Six M4 screws hold a live welding torch to an earthed robot flange, and each needs an insulator round it, 2,400 a year. The datum is the torch foot's outer face, where the head sits in a flute of Ø12. Below it a 7.3 mm hole runs 10 mm through the live foot and 3 mm on into an insulating ring. The screw has a 7 mm head, 4 mm high, on a washer of 8 × 0.5 mm. A silicone plug for an 8.4 mm hole, reaching 3 mm in, is to close the space over the head. Up to about 100 V stands across the part, the torch runs warm, and the tool's weight and jolts pull on each screw with up to 150 N.

No straight path through air may remain between screw and torch, so the bush wraps the screw from its head to the insulating ring. Phenolic laminate stands the warmth and doesn't creep under a screw as a soft plastic would. It is turned and bored from rod, cup first.

The shank is Ø7.2 with a 4.2 mm bore. It is 12.7 mm long, which takes it 2.7 mm into the ring and leaves 0.3 mm below, so it never bottoms before the collar seats.

Above the foot stands a cup, Ø11 to fit the flute and 10 mm high. Its 8.4 mm bore takes washer and plug. The head ends 6.5 mm up and the plug reaches down to 7.

The washer overlaps the hole in the foot by only 0.35 mm all round, so the 2 mm floor works in shear: 150 N over about 48 mm² is 3 MPa. Screw preload weighs far more: an M4's usual 3 N m gives about 3,750 N, or 78 MPa, which is near the laminate's breaking strength, and a floor that shears through lets the earthed washer down on the live foot. So the usual torque is ruled out. About 0.5 N m, with threadlocker, gives some 625 N, four times the pull, and 13 MPa; from there the tightening torque must be set by test.

The model, in FreeCAD:

```python
"""Mount bush."""

import FreeCAD as App
import Part
from FreeCAD import Vector


def turned(section):
    """A half section of (r, z), turned about z."""
    points = [Vector(r, 0, z) for r, z in section]
    half = Part.Face(Part.makePolygon(points + points[:1]))
    return half.revolve(Vector(0, 0, 0), Vector(0, 0, 1), 360)


def eased(section, size):
    """An anticlockwise half section with a lead-in on every square outside corner that has room for one."""
    points = []
    for before, point, after in zip(section[-1:] + section[:-1], section, section[1:] + section[:1]):
        corner = Vector(point[0], point[1], 0)
        a = Vector(before[0], before[1], 0) - corner
        b = Vector(after[0], after[1], 0) - corner
        if point[0] and b.cross(a).z > 0 and abs(a.dot(b)) < 1e-6 and min(a.Length, b.Length) > 2.8 * size:
            for way in (a, b):
                p = corner + way * (size / way.Length)
                points.append((p.x, p.y))
        else:
            points.append(point)
    return points


ADAPTER_T = 9
MOUNT_FOOT = 19
CUP_HOLE = 7.3
CUP_SUNK = 3
CUP_D = 11
CUP_BORE = 8.4
CUP_FLOOR = 2
CUP_H = 10
CUP_SHANK, CUP_LOW = (CUP_HOLE - 0.1) / 2, ADAPTER_T - CUP_SUNK + 0.3 - MOUNT_FOOT
MOUNT_BUSH_SECTION = eased([(2.1, CUP_LOW), (CUP_SHANK, CUP_LOW), (CUP_SHANK, 0), (CUP_D / 2, 0), (CUP_D / 2, CUP_H), (CUP_BORE / 2, CUP_H), (CUP_BORE / 2, CUP_FLOOR), (2.1, CUP_FLOOR)], 0.3)

result = turned(MOUNT_BUSH_SECTION)
Part.show(result)
```
